- Closes the rear of a servo motor, carries the shaft's rear bearing and holds the encoder. Datum: its joint with the housing, plus toward the front.
- Housing: bore 118 mm with an O-ring at its mouth; all O-rings here have a 1.5 mm cord. Outline round, 128.6 mm, with eight ribs 31 to 43 mm from the middle that reach a 130 mm square, and at +y a flat pad 51 mm wide, level with the ribs.
- Four M6 screws at (36.5, 58.5) and every 90° on, with their heads at -6.
- Bearing 47 x 14 mm, from +2 to +16. It carries 330 N across and must slide as the shaft grows, without creeping round. Behind it lie a 90 N wave washer, 2.2 mm high when fitted, and a 0.5 mm shim.
- A 14 mm shaft neck passes through.
- Encoder: two M3 screws at ±28.5 mm, seat at -7.5.
- Encoder cover: seat at -10, lip 71.92 mm with an O-ring, four M3 screws on an 83 mm circle at 45°.
- Runs near 110 °C; 30,000 a year.

With ribs, bosses and pockets on both sides and 30,000 a year, this is a die casting in A380, turned where it fits its neighbours.

The bearing's seat is 47.01 mm, so the outer ring slides with 0.01 mm of play when cold. At 110 °C the aluminium has grown 0.04 mm more than the steel ring, and the play is 0.05 mm. A loose ring would creep round under the 330 N, so a groove 2 mm wide and 1.25 mm deep takes an O-ring that grips it; its 1.5 mm cord is still squeezed by 0.2 mm when hot. The seat's floor lies at -0.7 mm, which sets the wave washer to its 2.2 mm. A 16 mm hole clears the neck by 1 mm all round.

The plate is 6 mm thick under the M6 heads, and its outline stands 0.5 mm inside the housing's, so a small mismatch doesn't show. Six ribs tie the hub to the plate. Two pads rise 2.5 mm from the rear pocket's floor to seat the encoder, so only they need turning there. Bosses on the inside give the M3 holes their 8 mm of thread.

The model, in build123d:

```python
"""Rear shield. z = 0 is its joint with the housing, and +z points to the front.

The stations (..._AT, REAR_BEARING_END and SPRING_FLOOR) count from the motor's mounting face, 130 mm in front of that joint.
"""

import functools
import math
from build123d import *

FRAME = 130
BODY_D = 128.6
RIB_IN, RIB_OUT, RIB_R = 31, 43, 1  # the flanks of the eight ribs, from the middle
PAD_W = 51
SEAM_STEP = 0.5  # the shields stand so far in from the housing
TIE_X = 36.5
TIE_Y = 58.5
TIE_HOLE = 6.6
STOCK = 0.5  # on faces that are machined
DRAFT = 1
CORE_DRAFT = 3
CAST_R = 1.2
ROOT_R = 0.6
LEAD_IN = 0.5
SPIGOT_H, SPIGOT_PLAY = 4, 0.08
CORD_SEAT_W = 2
CORD_SEAT_H = 1.2
FRONT_T = 18
WEB_RIB = 3.5
HUB_WALL = 4
HOUSING_AT, HOUSING_L = -FRONT_T, 112
STATOR_BORE, REAR_BORE = 120, 118
REAR_AT, REAR_T = HOUSING_AT - HOUSING_L, 6
COVER_SEAT_D, COVER_SEAT_H = 92, 4
REAR_INSIDE, REAR_FLOOR, WING_SEAT = -1.5, -5, -7.5
SEAT_CORE_W, SEAT_CORE_FLOOR, BOSS_D, BOSS_TOP = 5, -6, 6.5, 3.5
REAR_RIBS, REAR_RIB_H, REAR_PASS, REAR_RELIEF_D = 6, 4, 16, 37
WING_SPAN, WING_PAD_D = 57, 8
CREEP_RING_AT, CREEP_GROOVE_DEPTH = -119, 1.25  # an O-ring in the seat keeps the sliding bearing from creeping round
COVER_AT = REAR_AT - REAR_T - COVER_SEAT_H
COVER_LIP_D = 72
COVER_PCD = 83
REAR_BEARING, REAR_BEARING_AT = (20, 47, 14, 28.6), -114  # 6204, sliding
SLIDE_FIT = 0.01
WAVE = (39.2, 46.6, 0.6, 2.2)  # bore, outside, strip, fitted height; 3.3 high when free, and 84 N/mm stiff
SHIM_T = 0.5
REAR_BEARING_END = REAR_BEARING_AT - REAR_BEARING[2]
SPRING_FLOOR = REAR_BEARING_END - WAVE[3] - SHIM_T
PITCH = {2: 0.4, 3: 0.5, 4: 0.7, 5: 0.8, 6: 1}
M3_THREAD, M3_DRILL, M3_CORE, M3_LEAD = 8, 9.5, 2.4, 6
UP, DOWN = (Align.CENTER, Align.CENTER, Align.MIN), (Align.CENTER, Align.CENTER, Align.MAX)
OUTWARD = (Align.CENTER, Align.MIN)


def lean(depth, angle=CORE_DRAFT):
    return abs(depth) * math.tan(math.radians(angle))


def polar(radius, angle):
    return radius * math.cos(math.radians(angle)), radius * math.sin(math.radians(angle))


def swung(point, angle):
    c, s = polar(1, angle)
    return point[0] * c - point[1] * s, point[0] * s + point[1] * c


def section(points, round_at=(), radius=CAST_R):
    """A half section through (radius, z) points, to be revolved; the corners whose numbers are in round_at are rounded."""
    with BuildSketch(Plane.XZ) as half:
        with BuildLine():
            Polyline(*points, close=True)
        make_face()
        if round_at:
            fillet([half.vertices().sort_by_distance((*points[k], 0))[0] for k in round_at], radius)
    return half.sketch


def bore(profile):
    """The room inside a turned profile."""
    return section([(0, profile[0][1]), *profile, (0, profile[-1][1])])


def trough(inner, outer, floor, mouth):
    """The section of a cast ring-shaped recess that is inner to outer wide at its mouth."""
    slope = lean(mouth - floor)
    return section([(inner, mouth), (inner + slope, floor), (outer - slope, floor), (outer, mouth)], (1, 2))


TIE_HOLES = [swung((TIE_X, TIE_Y), 90 * k) for k in range(4)]
COVER_HOLES = [polar(COVER_PCD / 2, 45 + 90 * k) for k in range(4)]
WING_HOLES = [(WING_SPAN / 2, 0), (-WING_SPAN / 2, 0)]


@functools.cache
def frame_outline(step=0, across=FRAME):
    """The round body and the ribs' flanks stand in by step; across is the size over the ribs."""
    with BuildSketch() as outline:
        Circle(BODY_D / 2 - step)
        with GridLocations(RIB_IN + RIB_OUT, 0, 2, 1):
            Rectangle(RIB_OUT - RIB_IN - 2 * step, across)
        with GridLocations(0, RIB_IN + RIB_OUT, 1, 2):
            Rectangle(across, RIB_OUT - RIB_IN - 2 * step)
        Rectangle(PAD_W - 2 * step, across / 2, align=OUTWARD)
        fillet(outline.vertices(), RIB_R)
    return outline.sketch


FRONT_SPIGOT_R, REAR_SPIGOT_R, COVER_LIP_R = ((d - SPIGOT_PLAY) / 2 for d in (STATOR_BORE, REAR_BORE, COVER_LIP_D))
REAR_HUB_END, REAR_SEAT_R, SEAT_FACE = REAR_BEARING_AT - REAR_AT, (REAR_BEARING[1] + SLIDE_FIT) / 2, COVER_AT - REAR_AT
REAR_RELIEF = SPRING_FLOOR - REAR_AT - STOCK
REAR_SPIGOT = [(REAR_SPIGOT_R - LEAD_IN, SPIGOT_H), (REAR_SPIGOT_R, SPIGOT_H - LEAD_IN), (REAR_SPIGOT_R, 0)]
REAR_SEAT = [(REAR_SEAT_R + LEAD_IN, REAR_HUB_END), (REAR_SEAT_R, REAR_HUB_END - LEAD_IN), (REAR_SEAT_R, SPRING_FLOOR - REAR_AT),
             (REAR_RELIEF_D / 2, SPRING_FLOOR - REAR_AT), (REAR_RELIEF_D / 2, REAR_RELIEF), (REAR_PASS / 2, REAR_RELIEF), (REAR_PASS / 2, REAR_FLOOR - STOCK)]


def cord_seat(d, face, way):
    """The mouth of a bore that takes a spigot with an O-ring at its root; way is the direction into the bore."""
    return [(d / 2 + CORD_SEAT_W, face), (d / 2 + CORD_SEAT_W, face + way * CORD_SEAT_H), (d / 2 + 0.3, face + way * CORD_SEAT_H), (d / 2, face + way * (CORD_SEAT_H + 0.3))]


COVER_SEAT = [*cord_seat(COVER_LIP_D, SEAT_FACE, 1), (COVER_LIP_D / 2, WING_SEAT)]


@functools.cache
def rear_shield_casting():
    """Parted at its joint with the housing."""
    parting, hub_end, seat = Plane.XY.offset(STOCK), REAR_HUB_END + STOCK, SEAT_FACE - STOCK
    hub_r, seat_r, pocket_r = REAR_SEAT_R + HUB_WALL, COVER_SEAT_D / 2, COVER_LIP_D / 2 - STOCK
    with BuildPart() as casting:
        extrude(parting * frame_outline(SEAM_STEP, FRAME - 2 * SEAM_STEP), amount=-REAR_T - STOCK, taper=DRAFT + 1)
        fillet(casting.edges().group_by(Axis.Z)[0], ROOT_R)
        revolve(section([(0, 0), (seat_r + 3, 0), (seat_r + 3, -REAR_T), (seat_r, -REAR_T), (seat_r - lean(COVER_SEAT_H), seat), (0, seat)], (3,)), Axis.Z)
        with Locations(parting):
            Cone(REAR_SPIGOT_R + STOCK + lean(SPIGOT_H), REAR_SPIGOT_R + STOCK, SPIGOT_H, align=UP)
            Cylinder(hub_r + 1, REAR_HUB_END, align=UP)
        revolve(trough(hub_r - 0.4, REAR_BORE / 2 - SPIGOT_H + 0.7, REAR_INSIDE, hub_end), Axis.Z, mode=Mode.SUBTRACT)
        revolve(trough((COVER_PCD - SEAT_CORE_W - 1) / 2, (COVER_PCD + SEAT_CORE_W - 1) / 2, SEAT_CORE_FLOOR, REAR_INSIDE), Axis.Z, mode=Mode.SUBTRACT)
        with BuildSketch(Plane.XY.offset(SEAT_CORE_FLOOR)):
            with PolarLocations(hub_r + 9, REAR_RIBS, 180 / REAR_RIBS):
                Rectangle(22, WEB_RIB + 0.5)
        extrude(amount=REAR_RIB_H - SEAT_CORE_FLOOR, taper=CORE_DRAFT)
        fillet(casting.edges(Select.NEW), ROOT_R)
        with Locations(*[(x, y, SEAT_CORE_FLOOR) for x, y in WING_HOLES + COVER_HOLES]):
            Cone(BOSS_D / 2, BOSS_D / 2 - 0.3, BOSS_TOP - SEAT_CORE_FLOOR, align=UP)  # over the tapped holes
        revolve(bore([(REAR_SEAT_R - STOCK, hub_end), (REAR_SEAT_R - STOCK - lean(REAR_HUB_END, 1.5), REAR_RELIEF + 2 * STOCK), (REAR_PASS / 2 - STOCK, REAR_RELIEF + 2 * STOCK),
                      (REAR_PASS / 2 - STOCK - 0.3, REAR_FLOOR)]), Axis.Z, mode=Mode.SUBTRACT)
        revolve(section([(0, REAR_FLOOR), (pocket_r - lean(seat - REAR_FLOOR), REAR_FLOOR), (pocket_r, seat), (0, seat)], (1,)), Axis.Z, mode=Mode.SUBTRACT)
        with Locations(*[(x, y, REAR_FLOOR) for x, y in WING_HOLES]):
            Cone(WING_PAD_D / 2 - 0.2, WING_PAD_D / 2, REAR_FLOOR - WING_SEAT + STOCK, align=DOWN)
        with Locations(*[(x, y, WING_SEAT - STOCK) for x, y in WING_HOLES], *[(x, y, seat) for x, y in COVER_HOLES]):
            Cone(M3_CORE / 2, M3_CORE / 2 - 0.2, M3_LEAD, align=UP, mode=Mode.SUBTRACT)  # leads the tap drill
        with Locations(*[(x, y, STOCK) for x, y in TIE_HOLES]):
            Cone(TIE_HOLE / 2 - 0.7, TIE_HOLE / 2 - 0.3, REAR_T + STOCK, align=DOWN, mode=Mode.SUBTRACT)
    return casting.part


with BuildPart() as shield:
    add(rear_shield_casting())
    revolve(section([(REAR_SPIGOT_R - 8, SPIGOT_H), *REAR_SPIGOT, (FRAME, 0), (FRAME, 2 * REAR_HUB_END), (0, 2 * REAR_HUB_END), (0, REAR_HUB_END),
                     (REAR_SPIGOT_R - 8, REAR_HUB_END)]), Axis.Z, mode=Mode.SUBTRACT)
    revolve(bore(REAR_SEAT), Axis.Z, mode=Mode.SUBTRACT)
    with Locations((0, 0, CREEP_RING_AT - REAR_AT)):
        Cylinder(REAR_SEAT_R + CREEP_GROOVE_DEPTH, CORD_SEAT_W, mode=Mode.SUBTRACT)
    with Locations((0, 0, SEAT_FACE)):
        Cylinder(COVER_SEAT_D, COVER_SEAT_H, align=DOWN, mode=Mode.SUBTRACT)
    revolve(bore(COVER_SEAT), Axis.Z, mode=Mode.SUBTRACT)
    with Locations(*TIE_HOLES):
        Hole(TIE_HOLE / 2)
    for holes, face in ((COVER_HOLES, SEAT_FACE), (WING_HOLES, WING_SEAT)):
        with Locations(*[Pos(x, y, face) * Rot(180, 0, 0) for x, y in holes]):
            CounterBoreHole((3 - PITCH[3]) / 2, 3 / 2, M3_THREAD, M3_DRILL)

result = shield.part
```
